The stem carries the moving electrodes of a variable vacuum capacitor and keeps them straight. Measure from the back of their copper support, which has a recess 18 mm across and 5 mm deep for the stem.

- **Guide:** a bronze sleeve, 22 mm bore and 65 mm long. It starts 12 mm from the datum at one end of travel and 1.5 mm at the other. The farthest electrode tip, 79 mm from the sleeve's middle, may swing 0.04 mm at most.
- **Drive nut:** its 3 mm flange sits 77 mm from the datum and has four 2.7 mm holes on a 17 mm circle. Its 11.95 mm body reaches 23 mm into the stem, and an M8 screw up to 10.5 mm further.
- **Loads:** 554 N pull and 1.2 N m twist.
- **Air:** what is inside the stem, and in the bellows around it, must breathe towards the nut.

The support and stem go through the furnace together at up to 930 °C. Quantity: 2,000 a year.

Straightness decides the outside. Ground to 21.97 mm, the stem has 0.03 mm of play in the sleeve, so the farthest tip swings 0.03 × 79 / 65 = 0.036 mm. That is at the nominal sizes. The limit of 0.04 mm allows 0.033 mm of play, but ±0.0065 mm on each part (ISO 286 grade 6) can bring it to 0.043 mm, and the swing to 0.052 mm. So stems and sleeves must be measured after the furnace and paired for 0.02 to 0.032 mm of play, which keeps the swing within 0.039 mm.

It is turned from 304L, which has no heat-treated hardness to lose at 930 °C and expands nearly as much as the bronze, so the play lasts when warm. A 17.98 mm spigot centres it in the support and is nickelled so that braze filler wets it. The spigot is 4.7 mm long in a 5 mm recess, so the shoulder seats first.

The 12 mm through bore takes the nut's body and clears the screw. Four M2.5 threads sit in the middle of the wall, 6.2 mm deep, for 8 mm screws through the 3 mm flange. The weakest section is the spigot, where 554 N over 141 mm² is only 3.9 MPa.

A groove 3 mm wide and about 0.8 mm deep runs the full length of the ground part, between two screw holes. It lets the bellows breathe, and a 2 mm side hole joins the bore to it.

The model, in CadQuery:

```python
"""Stem. Its bore and the inner bellows breathe through the groove, which also oils the guide."""

import cadquery as cq

EDGE = 0.3  # broken edges and lead-ins
CENTRING_PLAY = 0.02  # mean, of the spigot in the support's recess
SEAT = 1  # the fixed electrodes' support sits this deep in its collar
CERAMIC_L = 46
COLLAR_H = 16.5
COLLAR_FLOOR = 6
RING_H = 12.5
NECK_L = 35.5
HEAD_H = 14
HEAD_RECESS = 11
PITCH = {2.5: 0.45, 3: 0.5, 4: 0.7}  # ISO 261 coarse
WALL = 0.3
CYLINDER_L = 13
STEP = 4 * WALL  # each cylinder is centred and held round by a turned step
HUB_L = 6.7
HUB_H = 22
END_GAP = 2
SETTING = 7  # drawn this far out from full capacitance
CUFF_L = 3
SLEEVE_FLANGE_T = 2
GUIDE_D, GUIDE_PLAY = 22, 0.03
STEM_BORE, STEM_SPIGOT_D, STEM_SPIGOT = 12, 18, 5
VENT_D, VENT_Z, GROOVE_W, GROOVE_DEPTH = 2, 3, 3, 0.8
NUT_L = 26
NUT_FLANGE_T = 3
NUT_PCD = 17
NUT_N = 4
NUT_ANGLE = 45
NUT_M = 2.5
NUT_SCREW_L = 8
TAP_PAST = 1.2  # thread beyond a screw's tip
FLOOR_Z = HEAD_H - HEAD_RECESS
S_SUPPORT = RING_H + COLLAR_FLOOR - SEAT
S_CERAMIC = RING_H + COLLAR_H
S_COLLAR = S_CERAMIC + CERAMIC_L
S_HEAD = S_COLLAR + COLLAR_H + NECK_L
S_HUB = S_SUPPORT + STEP + END_GAP + CYLINDER_L - HUB_L + SETTING
S_BELLOWS = S_HUB + HUB_H
S_STEM = S_BELLOWS + 2 * CUFF_L
S_CAP = S_HEAD + FLOOR_Z
S_SCREW = S_CAP + SLEEVE_FLANGE_T + NUT_FLANGE_T - NUT_L
S_NUT = S_SCREW + SETTING
STEM_L = S_NUT + NUT_L - NUT_FLANGE_T - S_STEM
NUT_THREAD = NUT_SCREW_L - NUT_FLANGE_T + TAP_PAST


def core_depth(m, thread):
    """The tap drill goes two pitches past the thread."""
    return thread + 2 * PITCH[m]


stock = 0

d, spigot = GUIDE_D - GUIDE_PLAY + stock, STEM_SPIGOT_D - CENTRING_PLAY
stem = (
    cq.Workplane("XY")
    .circle(d / 2)
    .extrude(STEM_L)
    .faces("<Z")
    .workplane()
    .circle(spigot / 2)
    .extrude(STEM_SPIGOT - EDGE)
    .faces("<Z")
    .edges()
    .chamfer(EDGE)
    .faces(">Z")
    .workplane()
    .hole(STEM_BORE)
    .faces(">Z")
    .edges()
    .chamfer(EDGE)
    .faces(">Z")
    .workplane()
    .polarArray(NUT_PCD / 2, NUT_ANGLE, 360, NUT_N)
    .cboreHole(NUT_M - PITCH[NUT_M], NUT_M, NUT_THREAD, core_depth(NUT_M, NUT_THREAD))
)

groove = cq.Workplane("XY", origin=(0, -GUIDE_D / 2, STEM_L / 2)).box(GROOVE_W, 2 * GROOVE_DEPTH, STEM_L)
vent = cq.Workplane("XZ", origin=(0, 0, VENT_Z)).circle(VENT_D / 2).extrude(d)

result = stem.cut(groove).cut(vent)
```
